Two toy figures ride on a robot, and they need a ladder to hold on to. It is a loose part that a child moves about.

It is used in two ways. It leans, with its foot on the floor of the robot's bucket, against the back of the head; that contact lies about 85 mm higher and 36 mm further forward than the foot. Or it stands upright in the bucket, in two sockets whose centres are 25 mm apart. Each is 3.4 mm wide across the robot and 6.6 mm long at its floor, and widens upward. Leaning, the ladder may reach at most 135 mm above the bucket's floor.

The figures have spring clips for hands and feet, with a 3.1 mm bore and a 3.0 mm mouth. Two feet side by side take up 17 mm. For a ride the ladder stands in the sockets with the figures clipped to it, and they must not fall off while the robot drives. For children of six and over, indoors; 100,000 a year.

The clips settle the rungs: round, 3.2 mm thick, so that a 3.1 mm bore stays slightly open and pinches. The sockets settle the rails: 3.2 x 6.4 mm, 25 mm apart, with 0.2 mm of room. Between them 21.8 mm is left, enough for two feet side by side.

The straight way from foot to head is about 92 mm. At 128 mm the ladder overlaps the head safely, and leaning it reaches about 120 mm above the bucket's floor, within the limit. Five rungs follow at 20 mm pitch. The rails' feet are rounded, which helps them into the sockets, and their upper ends are slightly thicker.

It is one ABS moulding, parted through the middle of the rungs. Each half of the mould forms half of every rung, and the rails taper away from the same plane, so no slide is needed. The plastic enters at one foot, where the mark is hidden in use.

The part in build123d (millimetres):

```python
"""Ladder. It lies along x, with its foot at the origin."""

from math import acos, radians, sin, tan
from build123d import *

DRAFT = 1
SOCKET_Y = 12.5
LADDER_L, RAIL, RUNG_D, RUNG_PITCH, RUNG_TOP = 128, (3.2, 6.4), 3.2, 20, 17
SIDE_VIEW = Plane.XZ  # sketch x, z; depth is -y


def slope(angle):
    return tan(radians(angle))


def rect(x0, x1, y0, y1, r=0):
    return [(x0, y0, r), (x1, y0, r), (x1, y1, r), (x0, y1, r)]


def flipped(corners, side):
    return [(x, side * y, r) for x, y, r in corners]


def outline(corners, inset=0, least=0.2):
    """The sketch of a polygon (x, y, corner radius), drawn in by inset."""
    points = [Vector(x, y) for x, y, _ in corners]
    hand = sum(a.cross(b).Z for a, b in zip(points, points[1:] + points[:1]))
    bends = []
    for k, here in enumerate(points):
        back, on = (points[k - 1] - here).normalized(), (points[(k + 1) % len(points)] - here).normalized()
        half, inward = acos(back.dot(on)) / 2, (back + on).normalized()
        moved = inset if on.cross(back).Z * hand > 0 else -inset
        tip, r = here + inward * (moved / sin(half)), corners[k][2] and max(corners[k][2] - moved, least)
        bends.append((tip + back * (r / tan(half)), tip + inward * (r / sin(half) - r), tip + on * (r / tan(half)), r))
    edges = []
    for (start, middle, end, r), following in zip(bends, bends[1:] + bends[:1]):
        if r:
            edges.append(Edge.make_three_point_arc(start, middle, end))
        if (following[0] - end).length > 1e-5:
            edges.append(Edge.make_line(end, following[0]))
    return Face(Wire(edges))


def pad(corners, z0, z1, draft=DRAFT, inset=0, on=Plane.XY, mode=Mode.ADD):
    """Extrudes an outline from z0 to z1. It narrows on its way by the draft; a negative draft widens it."""
    start = on.offset(z0) * outline(corners, inset)
    if not draft:
        return extrude(start, z1 - z0, dir=on.z_dir, mode=mode)
    return loft([start, on.offset(z1) * outline(corners, inset + abs(z1 - z0) * slope(draft))], ruled=True, mode=mode)


def turned(steps, at=((0, 0),), on=Plane.XY, mode=Mode.ADD):
    """Revolves a profile of (diameter, z), once at each place."""
    section = Face(Wire.make_polygon([(0, 0, steps[0][1]), *((d / 2, 0, z) for d, z in steps), (0, 0, steps[-1][1])]))
    solid = Solid.revolve(section, 360, Axis.Z)
    add([on.location * Pos(x, y) * solid for x, y in at], mode=mode)


wide, deep = RAIL
with BuildPart() as ladder:
    for side in (-1, 1):
        y = side * SOCKET_Y
        with BuildPart():
            for up in (-1, 1):
                pad(rect(-1, LADDER_L - 6, y - wide / 2, y + wide / 2), 0, up * deep / 2)
                pad(rect(LADDER_L - 13, LADDER_L + 1, y - wide / 2 - 0.5, y + wide / 2 + 0.5, 1), 0, up * (deep / 2 + 1))
            side_view = [(0, -deep / 2, 3), (LADDER_L - 14, -deep / 2, 0), (LADDER_L - 11, -deep / 2 - 0.7, 0), (LADDER_L, -deep / 2 - 0.7, 3.8)]
            pad(side_view + flipped(side_view, -1)[::-1], -20, 20, 0, on=SIDE_VIEW, mode=Mode.INTERSECT)
    turned([(RUNG_D, -SOCKET_Y), (RUNG_D, SOCKET_Y)], [(LADDER_L - RUNG_TOP - k * RUNG_PITCH, 0) for k in range(5)], SIDE_VIEW)

result = ladder.part
```
